- A threaded neck at the lowest point of a spray drone's tank, where the outlet screws on by hand. 200 a year.
- Datum: the outer face of the tank's sump, which points down.
- Tank: HDPE, 3 mm wall, with a 34 mm hole in a flat about 50 mm across. The joint must never leak, and the tank should drain fully.
- Outlet: thread M42 x 3, with a flat rubber seal on the neck's lip, 20 mm from the datum.
- A strainer 22 mm across passes up through the neck with the outlet.
- Pressure: only the liquid's own head, 0.07 bar at 3 g.
- Pesticide and fertiliser; opened daily.

A neck of the tank's own plastic can be welded to it, which does away with a seal that would age in chemicals. So it is HDPE, turned from thick tube and spin-welded into the sump.

A flange 46 mm across and 3.5 mm thick gives the weld its face and fits on the sump's flat. The weld melts away about 0.5 mm between flange and sump, and the flange has that much extra on its weld face. The spigot above it fills the 34 mm hole and reaches 2.5 mm past that face, so once welded it ends flush with the sump's floor, no rim holds liquid back, and the lip stands 20 mm from the datum. With a 3 mm flange and a spigot as long as the wall is thick, the spigot would stand 0.5 mm above the floor, and the lip would end up at 19.5 mm.

The 28 mm bore leaves 3 mm round the strainer. Next to the flange the outside is relieved to 38 mm over 6 mm, two pitches, so the threading tool can run out; the wall there is still 5 mm. The thread covers the remaining 11 mm, about three full turns after the chamfer, which is plenty for so little pressure. The flat lip is 5 mm wide for the seal.

The part in FreeCAD (millimetres):

```python
"""Outlet neck, spin-welded into the sump. z = 0 is the sump's outer face, and z points down, out of the tank."""

import FreeCAD as App
import Part
from FreeCAD import Vector

TANK_WALL = 3
OUTLET_D, OUTLET_H, OUTLET_HOLE, OUTLET_FLANGE = 42, 20, 34, 46
NECK_PITCH = 3
NECK_FLANGE_T = 3  # from the sump's face, once welded
WELD_MELT = 0.5  # extra on the flange's weld face, which the spin weld melts away


def turned(points):
    """A solid of revolution about z from its (radius, z) outline."""
    outline = [Vector(r, 0, z) for r, z in points]
    face = Part.Face(Part.makePolygon(outline + outline[:1]))
    return face.revolve(Vector(0, 0, 0), Vector(0, 0, 1), 360)


NECK_WALL, NECK_RELIEF = 3, 2 * NECK_PITCH
OUTLET_BORE = OUTLET_HOLE - 2 * NECK_WALL


def neck_outside(d, height, hole, flange, spigot):
    """Spigot, welding flange, relief and thread."""
    relief = NECK_FLANGE_T + NECK_RELIEF
    return [(hole / 2 - 0.5, -spigot), (hole / 2, 0.5 - spigot), (hole / 2, -WELD_MELT), (flange / 2, -WELD_MELT), (flange / 2, NECK_FLANGE_T),
            (d / 2 - 2, NECK_FLANGE_T), (d / 2 - 2, relief), (d / 2, relief), (d / 2, height - 2), (d / 2 - 2, height)]


OUTLET_OUTSIDE = neck_outside(OUTLET_D, OUTLET_H, OUTLET_HOLE, OUTLET_FLANGE, TANK_WALL)

neck = turned(OUTLET_OUTSIDE + [(OUTLET_BORE / 2, OUTLET_H), (OUTLET_BORE / 2, OUTLET_OUTSIDE[0][1])])

result = neck
Part.show(result)
```
